A small air gripper has a screw-in valve that sets finger speed. This piece carries the valve's needle in the body.

Datum: the body's flat face; depths run inward.
- Hole in the body: 3.9 mm in diameter to 0.9 mm, then M3.5 x 0.35 to 4.95 mm, bottom at 5.5 mm. Air turns at the bottom, so leave 1 mm free there.
- Needle: M2 x 0.25 thread, which ends 0.8 mm above a collar 2.12 mm in diameter and 1.6 mm long, with an O-ring that needs a 2.2 mm bore.
- With the needle shut, the collar's top is at 2.7 mm. It must rise 1.5 mm and then stop, so that it can't be screwed out under pressure.
- A lock nut, 4 mm across flats, tightens against the outside.
- On one side the body's edge is 2.6 mm from the hole's axis; don't overhang it.

Air at up to 6 bar, -10 to 60 °C, 3,000 a year.

The outer thread, needle thread and seal bore must share one axis, or the needle misses its seat. All three are cut in one chucking, from hexagon bar of brass C360, then nickel plated.

The bar is 4.5 mm across flats. Its corners reach 2.6 mm, just to the body's edge, and the 1 mm head gives the lock nut a flat to bear on.

Under the head a neck 3 mm in diameter and 0.9 mm long takes an O-ring with a 0.6 mm cord, squeezed by a quarter in the 3.9 mm hole. The shank ends at 4.4 mm and leaves 1.1 mm for air.

Inside, the 2.2 mm bore stops at a roof 1.2 mm below the face. The collar meets it after exactly 1.5 mm, so the needle is captive. The thread for the needle fills the 2.2 mm above the roof, nearly nine pitches, and more than five still engage with the needle fully out. The roof also lies below the neck, so the thin neck is never bored out to 2.2 mm.

CAD program (build123d, mm):

```python
"""Needle housing. Origin under its head, on the body's face; Z points outward, so depths in the body are negative."""

from types import SimpleNamespace
from build123d import *

LARGE_LIP = SimpleNamespace(depth=2, width=2.8, groove=3.2)  # pneumatic mini-Y lip seal for the JIS B 2406 groove P12
SMALL_LIP = SimpleNamespace(depth=1.5, width=2.1, groove=2.5)  # the same for the grooves P5, P7 and P8
TWO_WAY = SimpleNamespace(depth=1.75, width=1.4, groove=1.8)  # pneumatic Z-profile piston seal, for air from either side
SERIES = dict(
    # body
    bore=(16, 10),
    length=(44.6, 38.6),
    width=(30.6, 23),
    height=(23.6, 16.4),
    slot_depth=(13.3, 10.3),
    groove_depth=(5.8, 5.4),
    counterbore=(17, 11),  # at both ends; the rear one is the H9 locating recess
    mark_x=(5.2, 4.7),  # two dimples beside the near shaft
    mark_ys=((-11.5, -13.9), (-7.9, -9.9)),
    # mounting threads, ISO metric coarse
    mount_thread=(4, 3),
    broad_from_rear=(24.5, 23),
    broad_pitch=(24, 16),
    broad_depth=(8, 5),
    broad_core=(3.4, 2.6),
    side_from_rear=(30, 27),
    side_pitch=(16, 11.4),
    side_depth=(6.5, 6),
    rear_pattern=((22, 15), (18, 12)),
    rear_depth=(8, 6),
    # air
    port_thread=(5, 3),  # M5 x 0.8 and M3 x 0.5 pneumatic ports
    port_from_rear=(18.5, 19),
    port_pitch=(13, 11),
    port_depth=(6, 4),
    shut_port_floor=(7.3, 5.2),
    shut_passage_ahead=(1, 0),  # of its port's middle; the pistons meet there
    open_passage=(1.2, 0.6),  # in the 10 it leaves a rim of 0.55 round the needle's seat
    valve_from_rear=(7, 7.3),
    valve_z=(-6.5, -5.6),
    valve_sink=(1.4, 0),  # 0: this piece's head stands on the body's face
    valve_floor=(7.3, 5.5),
    gallery_y=(-9, -4.2),
    gallery_z=(-6.5, -6.3),
    # fingers
    pivot_x=(3.9, 2.8),
    pivot_y=(8, 5),
    shaft=(3, 2.5),
    set_screw=(3, 2.5),
    finger_length=(22.6, 17.2),
    finger_flat=(16, 12),
    finger_width=(8, 6.4),
    finger_thick=(7, 4),
    jaw_thread=(3, 2.5),
    jaw_from_tip=(4, 3),
    jaw_pitch=(7, 5.7),
    knee=((-3.2, 4.4), (-1.9, 2.3)),  # outer side of the root, from the pivot
    shoulder=((-1.6, 5.8), (-0.9, 5.2)),
    fork_width=(7, 5.6),
    fork_reach=(9.3, 6),
    # rollers
    roller_at=((2.5, 5), (2.5, 4.5)),  # behind and outboard of the pivot
    roller_d=(4, 3.2),
    roller_length=(5, 4),
    needle_roller=((2, 7.8), (1.5, 5.8)),  # DIN 5402-3
    centre_roller_d=(4.5, 3.2),
    pin_d=(3, 2),
    pin_head=((4, 0.5), (2.8, 0.4)),
    e_ring=((2.3, 6, 0.6), (1.5, 4, 0.4)),  # DIN 6799: groove, outside, thickness
    # pistons
    rod=(8, 5),
    rod_nose=(2.8, 2),  # ahead of the centre pin
    rod_slot=(4.6, 2.8),
    rod_slot_depth=(8, 6),
    wing_span=(28.4, 21),
    wing_thick=(1.9, 1.4),  # sheet of 2 and 1.5, ground on the track
    spigot=(11, 7),
    hub=(11, 6.5),  # carries the magnet
    bumper_d=(12.5, 7.5),
    land=(1.2, 1.5),  # beside a piston seal
    a_seal=(LARGE_LIP, TWO_WAY),
    b_seal=(LARGE_LIP, SMALL_LIP),
    rod_seal=(SMALL_LIP, SMALL_LIP),
    circlip=((17.8, 3.9, 2.1, 1.7, 4.4), (11.4, 3.3, 1.5, 1.2, 3)),  # DIN 472: groove, lug, back, plier hole, gap
    # ratings at 0.5 MPa
    moment=(0.31, 0.10),  # N m a finger
    payload=(0.155, 0.05),  # kg, a tenth of the grip 20 mm from the pivot
    place=((0, 0), (17.2, -53.1)),
)
G16, G10 = GRIPPERS = [SimpleNamespace(**{name: pair[i] for name, pair in SERIES.items()}) for i in (0, 1)]
EDGE = 0.15  # chamfer of the smallest pieces
VALVE_THREAD = 3.5
VALVE_SHANK = 4.4
VALVE_NECK = (3, 0.9)
HOUSING_HEX, HOUSING_HEAD = 4.5, 1
HOUSING_BORE = 2.2
NEEDLE_THREAD = 2
NEEDLE_POINT = 1
NEEDLE_COLLAR_AT = 2.2
NEEDLE_LAND = 0.4
NEEDLE_GLAND = 0.8
NEEDLE_LIFT, NEEDLE_TRAVEL = 0.25, 1.5  # off its seat as set, and at most
NEEDLE_SUNK = G10.valve_floor + NEEDLE_POINT - NEEDLE_LIFT
NEEDLE_COLLAR_END = NEEDLE_COLLAR_AT + 2 * NEEDLE_LAND + NEEDLE_GLAND
HOUSING_ROOF = NEEDLE_COLLAR_END - NEEDLE_SUNK + NEEDLE_TRAVEL - NEEDLE_LIFT  # the collar stops here, so the needle is captive
LOW = (Align.CENTER, Align.CENTER, Align.MIN)


def half_section(*points):
    """The sketch of a turned shape about Z, from (diameter, z) corners."""
    with BuildSketch(Plane.XZ) as section:
        with BuildLine():
            Polyline(*[(d / 2, z) for d, z in points], close=True)
        make_face()
    return section.sketch


def valve_shank_section():
    """The O-ring's neck and the fine thread under the housing's head."""
    neck, length = VALVE_NECK
    return half_section((0, 0), (neck, 0), (neck, -length), (VALVE_THREAD, -length),
                        (VALVE_THREAD, (VALVE_THREAD - neck) / 2 - VALVE_SHANK), (neck, -VALVE_SHANK), (0, -VALVE_SHANK))


with BuildPart() as part:
    with BuildSketch():
        RegularPolygon(HOUSING_HEX / 2, 6, major_radius=False)
    extrude(amount=HOUSING_HEAD)
    Cone(HOUSING_HEX / 2 + HOUSING_HEAD - EDGE, HOUSING_HEX / 2 - EDGE, HOUSING_HEAD, align=LOW, mode=Mode.INTERSECT)
    revolve(valve_shank_section(), Axis.Z)
    Hole(NEEDLE_THREAD / 2)
    revolve(half_section((0, HOUSING_ROOF), (HOUSING_BORE, HOUSING_ROOF), (HOUSING_BORE, EDGE - VALVE_SHANK),
                         (HOUSING_BORE + 2 * EDGE, -VALVE_SHANK), (0, -VALVE_SHANK)), Axis.Z, mode=Mode.SUBTRACT)

result = part.part
```
